A high-pressure nozzle on a cleaning drone swings from side to side. A link pushes it through a lever under its swivel block. Datum: the swivel axis, y rearward, with the nozzle straight ahead.

- The block's flat underside has M3 threads at (±8, −16.5). Its front edge is at y −25.
- A bearing 19 mm across, a retaining clip and the end of the fixed spindle lie in the middle of that face. The lever must touch none of them.
- The link always runs fore and aft, above the lever. Its 4 mm shoulder screw has an M3 thread and stands at (44, 18).
- Swing: 22.5° each way, once or twice a second.
- Torque about the axis: 0.5 N m running, 3.2 N m if the drive stalls.
- Water spray; 600 a year.

The link's pin is 47.5 mm from the axis. At the worse end of the swing the link's lever shrinks to 34 mm, so a stalled drive pushes with 3.2 N m / 34 mm = 95 N. Over the whole swing, the two block screws, 16 mm apart, see up to about 260 N each. They hold it by clamping.

A flat plate is stiff enough in that direction. I cut it from 3 mm 6061-T6 by laser and tap the M3 hole for the link's screw right through, so that a locknut can secure it from below.

A 22 mm hole in the middle clears the bearing, clip and spindle all round, so the lever can't rub on the parts that stand still. The plate is broad at the screws and narrows toward the pin. A 10 mm hole in the arm saves a little weight, with plenty of metal left on both sides.

The part in CadQuery (millimetres):

```python
"""Swivel lever."""

import cadquery as cq

SEAL_RECESS = 1
CLEAR = {3: 3.4, 4: 4.5, 5: 5.5, 6: 6.6}
PLATE_T = 3
LEVER_TIP = (44, 18)
LEVER_SCREWS = [(-8, -16.5), (8, -16.5)]
SWIVEL_PLAN = [(-14, -25, 3), (14, -25, 3), (14, 14, 6), (-14, 14, 6)]

LEVER_END = [(LEVER_TIP[0] + 7, LEVER_TIP[1] - 2, 4), (LEVER_TIP[0] + 2, LEVER_TIP[1] + 7, 4)]
SWIVEL_FRONT = SWIVEL_PLAN[0][1] + SEAL_RECESS  # the lever's front edge, 1 behind the block's

# (x, y, corner radius)
corners = [(-15, SWIVEL_FRONT, 5), (15, SWIVEL_FRONT, 5), *LEVER_END, (4, 16, 10), (-15, 16, 12)]

lever = cq.Workplane("XY").polyline([(x, y) for x, y, _ in corners]).close().extrude(PLATE_T)
for x, y, radius in corners:
    lever = lever.edges(cq.selectors.NearestToPointSelector((x, y, PLATE_T / 2))).fillet(radius)

lever = (
    lever.faces(">Z")
    .workplane(origin=(0, 0, PLATE_T))
    .hole(2 * 11)
    .pushPoints(LEVER_SCREWS)
    .hole(CLEAR[3])
    .pushPoints([(24, 6)])
    .hole(2 * 5)
    .pushPoints([LEVER_TIP])
    .hole(3)  # M3 thread, plain, at the major diameter
)

result = lever
```
